Every vacuum pump we make, 1,500 a year, carries its type, serial number and ratings (54 V, 1,000 Hz, 150 W) on the side of its round aluminium body.
- Place: a recess that runs round the body, 144 mm in diameter and 25.5 mm high. The body beside it is 145 mm across.
- The label must not stand out of the recess, where a hand or a carton would catch its edge.
- A vent port 17 mm wide interrupts the recess at one point and must stay free.
- All the text should be visible from one side of the pump.
- The surface can reach 80 °C during a bake, and is wiped with alcohol.
- It must stay on for the life of the pump.

The recess is 0.5 mm deep, so a label 0.4 mm thick lies 0.1 mm below the body and nothing catches its edge. It is 25 mm high, which leaves 0.25 mm above and below for placing it by hand.

It covers 117° of the body, or π x 144 x 117/360 = 147 mm. That is well under half the circumference, so both ends can be seen from one side, and the vent port stays free.

The material is PET film, die-cut to a plain rectangle and held by adhesive. PET stands alcohol and 80 °C. Bent round the body it is strained by only 0.2/72.2 = 0.3%, so it lies down without being formed first.

The part in CadQuery (millimetres):

```python
"""Label."""

import cadquery as cq

BODY_D = 145
BAND_D = BODY_D - 1  # label recess
LABEL_H, LABEL_ARC = 25, 117
LABEL_T = 0.4

label = (
    cq.Workplane("XZ")
    .moveTo(BAND_D / 2, 0)
    .rect(LABEL_T, LABEL_H, centered=False)
    .revolve(LABEL_ARC, (0, 0, 0), (0, 1, 0))
)

result = label
```
